On a gear hobbing machine a dog clutch links the feed shaft to the rod that drives the saddle. This part encloses the clutch and carries the rod's near end and the shift lever. Distances run out from the gear case's face, and up, forward or back from the shaft's axis.
- Gear case: M8 holes 62 forward and 58 back, each at 56 below and 92 above; 6 mm dowels 64 forward and 60 back, 18 above.
- Clutch: 54 mm diameter, out to 87.
- Rod's bush: 36 mm outside, 26 long from 92 outward; its flange, 44 mm across, lies inside, from 88 to 92.
- Lever pivot: 16 mm, pointing forward, 72 out and 54 above. Its crank lies inside, 31 to 41 forward; its hub outside, from 52 forward.
- Clutch pin, 6 x 40 mm: driven in from above, 49.5 out, with the box in place.
- Lever plate: 44 x 28 mm, 1 thick, on the front under the lever, its middle 70 out and 1 below; two M4 screws 32 apart.
- Bed wall 73 back; saddle passes 140 above.
- 60 a year.

Clutch, crank and bush need one closed room that opens only toward the gear case. That suits a sand casting in iron, moulded flange down on a core. The four side walls are 9 to 14 mm thick, and the outside has draft.

The room is 82 mm wide and 110 mm high. It clears the 54 mm clutch by 9 mm below and leaves height for the crank above it. The front wall is faced at 52 mm and bored 16 mm for the pivot, with 10 mm of bearing length. The crank runs 1 mm behind it.

At the far end a boss thickens the wall to 26 mm, the full length of the rod's bush.

The clutch pin can only be fitted once shaft and box are together. So a 16 mm threaded hole in the roof stands straight above it, and a plug closes it afterwards.

A 12 mm flange takes four M8 screws. Two dowels bring the bush back into line with the shaft each time the box has been off.

CAD program (CadQuery, mm):

```python
"""Clutch box.

Drawn from the machine's origin: x runs out, -y forward and z up. The gear case's
face is at x = 50, and the shaft's axis at y = -270, z = 398.
"""

import cadquery as cq

SLIP = 0.02
BUSH_D = 36
BUSH_L = 26
CLUTCH_STROKE = 9
CLUTCH_PIN = 33
CASE_RIGHT = 50
DRAFT = 1.5
FEED_Y = -270
FEED_Z = 398
RADIAL_CLUTCH_X = 62  # back of the sleeve
CLUTCH_BOX_END, CLUTCH_BOX_FRONT = 168, -322
CLUTCH_LEVER_AT = (122, CLUTCH_BOX_FRONT, 452)
FLANGE = 12
LEVER_PLATE = (44, 28)
PLATE_RIM = 6
CLUTCH_PLATE_AT = (120, CLUTCH_BOX_FRONT, 397)
CLUTCH_DRIVE = CLUTCH_PIN + CLUTCH_STROKE / 2
CLUTCH_WALL = CLUTCH_BOX_END - BUSH_L
CLUTCH_BOX_TOP, CRANK_D = 484, 16
CLUTCH_ROOM = ((CLUTCH_BOX_FRONT + 10, -230), (362, CLUTCH_BOX_TOP - 12))
CLUTCH_PLUG = (RADIAL_CLUTCH_X + CLUTCH_DRIVE, FEED_Y, CLUTCH_BOX_TOP)


def block(x, y, z):
    """A box between limits."""
    return cq.Workplane("XY", origin=(x[0], y[0], z[0])).box(
        x[1] - x[0], y[1] - y[0], z[1] - z[0], centered=False
    )


def tapered(x, y, z, r):
    """A block that narrows with the draft from the first end of the span."""
    return (
        cq.Workplane("YZ", origin=(x[0], sum(y) / 2, sum(z) / 2))
        .sketch()
        .rect(y[1] - y[0], z[1] - z[0])
        .vertices()
        .fillet(r)
        .finalize()
        .extrude(x[1] - x[0], taper=DRAFT)
    )


# skin
flange = tapered((CASE_RIGHT, CASE_RIGHT + FLANGE), (-344, -201), (330, 502), 14)
body = (
    tapered(
        (CASE_RIGHT + FLANGE, CLUTCH_BOX_END - 8),
        (CLUTCH_BOX_FRONT - 3, -219),
        (351, CLUTCH_BOX_TOP + 2),
        18,
    )
    .faces(">X")
    .edges()
    .fillet(14)
)
bush_boss = (
    cq.Workplane("XZ", origin=(CLUTCH_BOX_END, FEED_Y, FEED_Z))
    .polyline([(0, 0), (0, 33), (-12, 34), (-12, 0)])
    .close()
    .revolve(360, (0, 0), (1, 0))
)
box = flange.union(body).union(bush_boss)

# the corner between the flange and the body
box = box.edges(
    cq.selectors.BoxSelector(
        (CASE_RIGHT + FLANGE - 1, CLUTCH_BOX_FRONT - 4, 350),
        (CASE_RIGHT + FLANGE + 1, -218, CLUTCH_BOX_TOP + 3),
        boundingbox=True,
    )
).fillet(2)

# room for the clutch, open to the case
room = block((CASE_RIGHT, CLUTCH_WALL), *CLUTCH_ROOM).edges("not <X").fillet(6)
box = box.cut(room)

# bush
box = box.cut(
    cq.Workplane("YZ", origin=(CLUTCH_BOX_END, FEED_Y, FEED_Z))
    .circle(BUSH_D / 2)
    .extrude(-BUSH_L)
)

# bore for the lever's pivot, and the seat of its hub
lever = cq.Workplane("XZ", origin=CLUTCH_LEVER_AT)
box = box.cut(lever.circle(CRANK_D / 2).extrude(-10)).cut(lever.circle(42 / 2).extrude(5))

# plug and its seat
plug = cq.Workplane("XY", origin=CLUTCH_PLUG)
box = box.cut(plug.circle(16 / 2).extrude(-12)).cut(plug.circle(26 / 2).extrude(5))

# lever plate, with tapped holes for its screws
plate = cq.Workplane("XZ", origin=CLUTCH_PLATE_AT)
box = box.cut(
    plate.rect(LEVER_PLATE[0] + 2, LEVER_PLATE[1] + 2).extrude(5).edges("|Y").fillet(4.05)
)
box = box.cut(
    plate.rarray(LEVER_PLATE[0] - 2 * PLATE_RIM, 1, 2, 1).circle(4 / 2).extrude(-9)
)

# clearance holes for the flange screws, and dowel holes
joint = cq.Workplane("YZ", origin=(CASE_RIGHT, 0, 0))
box = box.cut(
    joint.pushPoints([(y, z) for y in (-332, -212) for z in (342, 490)])
    .circle(9 / 2)
    .extrude(FLANGE)
)
box = box.cut(
    joint.pushPoints([(-334, 416), (-210, 416)]).circle((6 + SLIP) / 2).extrude(FLANGE)
)

result = box
```
